- Corner of a conveyor frame that carries rail, drive spindle and gearmotor. Datum: spindle axis; z = 0 at the top, flush with the beams.
- Two 40 mm beams, centred on x = 200 and y = 200, pass below. Screws: M6 at 170 along each from above, at -80 and 60 from below.
- Rail arc, radius 200: M6 at 9° to 81° every 12°; 5 mm pins at 15° and 75°, the latter's collar 8 x 2 below the rail. Straights: M6 at x = -105.4, -65.4, -25.4 and y = -93.8, -53.8, -13.8.
- Bearing housing: 69.96 spigot; four M8 on 84 x 40, centred 5.5 toward the corner and turned 45°.
- Motor mount, underneath, turned 45°: M6 on 90 x 145, two 6 mm dowels 145 apart.
- Feet: M6 in the outer edges at 90 and 130, z = -20.
- Load: 15 kg hanging, 111 N m, 1.2 kN sideways at z = 22.5. 20 a year.

Rail, spindle and motor must agree with one another, so all their holes belong in one plate, milled from 6061 and anodised. Aluminium keeps a piece of this size light, and 20 a year don't pay for a casting pattern.

The feet's threads set the thickness. Their centres lie 20 mm down, so the M6 ends at 23. At 26 mm there are 3 mm of metal below it, and the blind M6 holes for the rail, 18 deep with their core, don't break through.

The outline reaches 220 mm outward, to the beams' outer faces, and 123 mm inward, past the last rail screws. The inner corner, which holds nothing, is cut away. The housing's bore is 70, a sliding fit on 69.96. One pin hole has a 9 mm recess, 2.2 deep, which holds that pin's collar under the rail. Screws from above are sunk 6.5 mm; those from below find M6 threads right through the plate.

CAD program (CadQuery, mm):

```python
"""Drive plate."""

import math
import cadquery as cq

PITCH = 15.875
TEETH, PALLETS, PALLET_LINKS, SHORT_LINKS = 52, 10, 46, 41
LINKS = PALLETS * PALLET_LINKS
SHORT_RUN = SHORT_LINKS * PITCH
LONG_RUN = (LINKS - TEETH) / 2 * PITCH - SHORT_RUN
BEAM_W = 40
FACE = BEAM_W / 2
UPPER_SLOT = -20
FOOT_HOLES = 40
FOOT_AT = 110
RAIL_R = 200
RAIL_HOLE_PITCH = 40
RAIL_DOWEL = 5
ARC_HOLES, ARC_DOWELS = range(9, 90, 12), (15, 75)  # degrees
COLLAR_RECESS = 9
COLLAR_SUNK = 2.2
PLATE_T, PLATE_IN, PLATE_OUT, PLATE_CUT, PLATE_TIP = 26, 123, RAIL_R + FACE, 65, 3
TOP_BOLTS = (170,)
UNDER_BOLTS = (-80, 60)
HOUSING_D = 70
HOUSING_GRID = (84, 40)
TAKE_UP, SLACKEN, SPINDLE_TURN = 13, 2, -45  # outward; inward, to close the chain; their way on the plate
SLOT_MIDDLE = (TAKE_UP - SLACKEN) / 2
MOUNT_TURN = 45
CHEEK_SPAN = 145
CHEEK_HOLES = 90
MOUNT_DOWEL = 6
SCREW_HOLES = {4: (4.5, 8, 4.5), 5: (5.5, 10, 5.5), 6: (6.6, 11, 6.5), 8: (9, 15, 8.5), 10: (11, 18, 10.5)}
THREAD_PITCH = {4: 0.7, 5: 0.8, 6: 1, 8: 1.25, 10: 1.5}
LEAD_IN = 0.5


def polar(radius, angles):
    return [(radius * math.cos(math.radians(a)), radius * math.sin(math.radians(a))) for a in angles]


def pair(span):
    return (-span / 2, span / 2)


def grid(length, width):
    return [(x, y) for x in pair(length) for y in pair(width)]


def turned(points, angle):
    c, s = math.cos(math.radians(angle)), math.sin(math.radians(angle))
    return [(x * c - y * s, x * s + y * c) for x, y in points]


def blind_depths(size):
    """Depth of a blind thread, and of its core hole."""
    return 2.5 * size, 2.5 * size + 3 * THREAD_PITCH[size]


def tapped_blind(body, workplane, points, size):
    thread, core = blind_depths(size)
    body = body.copyWorkplane(workplane).pushPoints(points).hole(size, thread)
    return body.pushPoints(points).hole(size - THREAD_PITCH[size], core)


def rail_holes(run):
    """Along that run's rail, from its middle."""
    count = round(run / RAIL_HOLE_PITCH)
    return [(k - (count - 1) / 2) * RAIL_HOLE_PITCH for k in range(count)]


def in_plate(run):
    """Those that go into a corner plate, from the sprocket's axis."""
    return [x - run / 2 for x in rail_holes(run) if x > run / 2 - PLATE_IN]


def over_beams(along_short, along_long):
    """Points of a corner plate over both beams; x runs along the short one."""
    return [(t, RAIL_R) for t in along_short] + [(RAIL_R, t) for t in along_long]


PLATE_OUTLINE = [(PLATE_CUT - PLATE_IN, -PLATE_IN), (PLATE_OUT, -PLATE_IN), (PLATE_OUT, PLATE_OUT - PLATE_TIP),
                 (PLATE_OUT - PLATE_TIP, PLATE_OUT), (-PLATE_IN, PLATE_OUT), (-PLATE_IN, PLATE_CUT - PLATE_IN)]
PLATE_TAPS = over_beams(in_plate(SHORT_RUN), in_plate(LONG_RUN)) + polar(RAIL_R, ARC_HOLES)
PLATE_DOWELS = polar(RAIL_R, ARC_DOWELS)
PLATE_SCREWS, PLATE_THREADS = over_beams(TOP_BOLTS, TOP_BOLTS), over_beams(UNDER_BOLTS, UNDER_BOLTS)
HOUSING_HOLES = grid(*HOUSING_GRID)
HOUSING_TAPS = turned([(x, y + SLOT_MIDDLE) for x, y in HOUSING_HOLES], SPINDLE_TURN)
MOUNT_HOLES, MOUNT_DOWELS = grid(CHEEK_HOLES, CHEEK_SPAN), [(0, y) for y in pair(CHEEK_SPAN)]
CHEEK_BOLTS, CHEEK_DOWELS = turned(MOUNT_HOLES, MOUNT_TURN), turned(MOUNT_DOWELS, MOUNT_TURN)

clear, bore, sunk = SCREW_HOLES[6]

plate = (
    cq.Workplane("XY")
    .polyline(PLATE_OUTLINE).close()
    .extrude(-PLATE_T)
    .pushPoints([(0, 0)]).hole(HOUSING_D)
    .faces(">Z").edges().chamfer(LEAD_IN)
    .pushPoints(HOUSING_TAPS).hole(8)
    .pushPoints(PLATE_DOWELS).hole(RAIL_DOWEL)
    .pushPoints(PLATE_DOWELS[1:]).hole(COLLAR_RECESS, COLLAR_SUNK)
    .pushPoints(PLATE_SCREWS + CHEEK_BOLTS).cboreHole(clear, bore, sunk)
    .pushPoints(PLATE_THREADS).hole(6)
    .pushPoints(CHEEK_DOWELS).hole(MOUNT_DOWEL)
)

plate = tapped_blind(plate, cq.Workplane("XY"), PLATE_TAPS, 6)
plate = tapped_blind(plate, cq.Workplane("YZ", origin=(PLATE_OUT, 0, 0)),
                     [(FOOT_AT + t, UPPER_SLOT) for t in pair(FOOT_HOLES)], 6)
plate = tapped_blind(plate, cq.Workplane("ZX", origin=(0, PLATE_OUT, 0)),
                     [(UPPER_SLOT, FOOT_AT + t) for t in pair(FOOT_HOLES)], 6)

result = plate
```
